A small mobile robot lifts its deck on two scissors. At the front, the lower ends of the inner scissor arms swing on a fixed cross shaft, which a bracket on each side holds to the floor plate. Design that bracket.

- Shaft: 12 mm, its axis 27 mm above the floor plate's top face.
- Across the robot, the arm's bush flange ends 86.9 mm from the centreline; a clamp collar on the shaft sits outside the bracket.
- Floor plate: 4.76 mm thick, with two 5.5 mm holes 94.5 mm from the centreline, 9 mm before and behind the shaft's axis. Screws come from below.
- Load for each bracket: 880 N forward at the shaft with the lift actuator at its peak, and up to 250 N up or down.
- The shaft must line up both brackets before they are tightened.
- Dry indoor use; ten a year.

The shaft is fixed, so a plain block will do: 15 × 30 mm flat bar in 6061, sawn to 39 mm, reamed and tapped. A bent sheet bracket would give the shaft only a narrow edge to bear on; here 880 N over 12 × 15 mm is 5 MPa.

The forward push acts 27 mm up and tries to tip the block over its front edge. The rear screw stands 24 mm from that edge, so with the upward load it sees at most (880 × 27 + 250 × 15) / 24 = 1150 N, which is light work for an M5. Both threads are 13 mm deep and end well below the bore.

The bore is reamed to 12.03 mm, so the shaft slides through both blocks and lines them up, while the 5.5 mm floor holes let them shift. Above the bore 6 mm of metal remains. The inner face starts 87 mm from the centreline, just clear of the bush flange.

CAD program (OpenSCAD, mm):

```openscad
// Lug.

$fn = 96;

PITCH = 0.8;  // M5
LEAD_IN = 0.3;  // the chamfer at the mouth of each reamed hole
SHAFT_D = 12;
PIVOT_H = 27;
LUG_T = 15;
LUG_W = 30;
LUG_SCREW = 9;
SIDES = [1, -1];
eps = 0.01;


// Holes go down along -z from a face at z = 0.
module recess(d, depth) {
    translate([0, 0, -depth])
        cylinder(d = d, h = depth + eps);
}

module ream(d, depth) {
    recess(d, depth);
    translate([0, 0, -LEAD_IN])
        cylinder(r1 = d / 2, r2 = d / 2 + LEAD_IN + eps, h = LEAD_IN + eps);
}

// A thread at its major diameter; the tap drill goes two pitches further.
module tap(m, depth) {
    recess(m, depth);
    recess(m - PITCH, depth + 2 * PITCH);
}

module lug_blank() {
    difference() {
        translate([-LUG_T / 2, -LUG_W / 2, 0])
            cube([LUG_T, LUG_W, PIVOT_H + SHAFT_D]);
        for (s = SIDES)
            translate([0, s * LUG_SCREW, 0])
                rotate([180, 0, 0])
                    tap(5, 13);
    }
}

module lug() {
    difference() {
        lug_blank();
        translate([LUG_T / 2, 0, PIVOT_H])
            rotate([0, 90, 0])
                ream(SHAFT_D + 0.03, LUG_T + eps);
    }
}

lug();
```
